- Holds the right eye of an animated head, forms its lower lid, and supports the shaft of the moving upper lid.
- Datum: the centre of the eye, a 38 mm acrylic ball.
- The 3 mm skull plate's face lies 57.5 inboard. Two M3 screws pass it, 26 below the datum and 11 to each side.
- A 4 mm lid shaft runs from the skull plate toward the eye, on the line through the datum. It can press with 40 N.
- The upper lid sweeps between radii of 19.7 and 22.7, from 18° below straight ahead to 155° over the top. Its 12 mm hub begins 22.6 from the skull plate.
- The foam leaves a radius of 23.9 round the eye.
- 20 a year, black.

Eye seat, lower lid, shaft bearing and foot must agree with each other, so I make them one piece. Its hollow ball and undercuts suit sintered nylon, which needs no supports and lets a steel shaft turn in it without a bush.

The shell is 4.35 mm thick and reaches a radius of 23.4, inside the foam. It covers 170°, from behind the eye and under it to 30° below straight ahead. That is less than half a ball, so the eye goes straight in and is glued, and the upper lid keeps its sweep.

A post 12 wide and 24 high runs out from the skull plate. Its 4.3 mm bore carries the shaft over about 22 mm, so 40 N gives under 0.5 MPa. Where the lid's hub begins, the post is cut away to a 7.5 mm radius, and only its lower part goes on to the shell. A 3 mm foot takes the two screws, below the post where a spanner can reach their nuts.

The model, in CadQuery:

```python
"""Right eye cup."""

import cadquery as cq

EYE_Y = 59
EYE_D = 38
THIN = 3
CLEAR = {3: 3.4, 4: 4.5, 5: 5.5, 6: 6.6, 8: 9, 10: 11}  # clearance holes, ISO 273
LASER_PLAY = 0.3
LID_GAP = 0.7
LID_T = 3
CUP_ARC = (160, 330)
LID_SHAFT = 4
LID_HUB = 12
CUP_SCREWS = [(-11, -26), (11, -26)]
ROD_ENDS = {8: (12, 9, 22, 15.88, 36, 16, 12.5, 14, 5), 6: (9, 6.75, 18, 12.7, 30, 12, 10, 11, 5), 3: (6, 4.5, 12, 7.94, 21, 10, 6.5, 7, 3)}  # ball width, eye width, eye, ball, reach, thread, shank, hexagon, its length
SERVO_ARM = (16.6, 3)


def side_on(y):
    """A workplane in side view, facing the viewer."""
    return cq.Workplane("XZ", origin=(0, y, 0))


LID_HUB_Y = THIN / 2 + SERVO_ARM[0] + ROD_ENDS[3][0]


def lune(inner, outer, arc):
    """A piece of a hollow ball between two planes through y."""
    return (
        cq.Workplane("XY")
        .moveTo(0, inner)
        .threePointArc((-inner, 0), (0, -inner))
        .lineTo(0, -outer)
        .threePointArc((-outer, 0), (0, outer))
        .close()
        .revolve(arc[1] - arc[0], (0, 0, 0), (0, 1, 0))
        .rotate((0, 0, 0), (0, 1, 0), arc[0])
    )


def make_right_eye_cup():
    """It holds the eye, forms the lower lid, and bears the lids' shaft."""
    inner, outer, seat = EYE_D / 2 + 0.05, EYE_D / 2 + 2 * LID_GAP + LID_T, THIN / 2 - EYE_Y
    corner = side_on(inner + 0.1).circle(LID_SHAFT).extrude(-(outer - inner - 0.7))  # the outer corner of the eye
    plate = (
        side_on(seat)
        .polyline([(-8, 7), (8, 7), (CUP_SCREWS[1][0] + 7, CUP_SCREWS[1][1] - 5), (CUP_SCREWS[0][0] - 7, CUP_SCREWS[0][1] - 5)])
        .close()
        .extrude(-THIN)
        .edges("|Y")
        .fillet(3)
        .cut(side_on(seat).pushPoints(CUP_SCREWS).circle(CLEAR[3] / 2).extrude(-THIN))
    )
    arm = side_on(seat).center(0, -6).slot2D(12 + LID_HUB, LID_HUB, 90).extrude(seat + 6)
    hub_room = side_on(LID_HUB_Y - LID_GAP - EYE_Y).circle(LID_HUB / 2 + 1.5).extrude(LID_HUB_Y - EYE_Y)
    eye = cq.Workplane("XY").sphere(inner).rotate((0, 0, 0), (0, 1, 0), sum(CUP_ARC) / 2 + 90)
    shaft = side_on(seat).circle((LID_SHAFT + LASER_PLAY) / 2).extrude(-LID_HUB_Y)
    return (
        lune(inner - 1, outer, CUP_ARC)
        .union(corner)
        .union(plate)
        .union(arm)
        .cut(hub_room)
        .cut(eye)
        .cut(shaft)
    )


result = make_right_eye_cup()
```
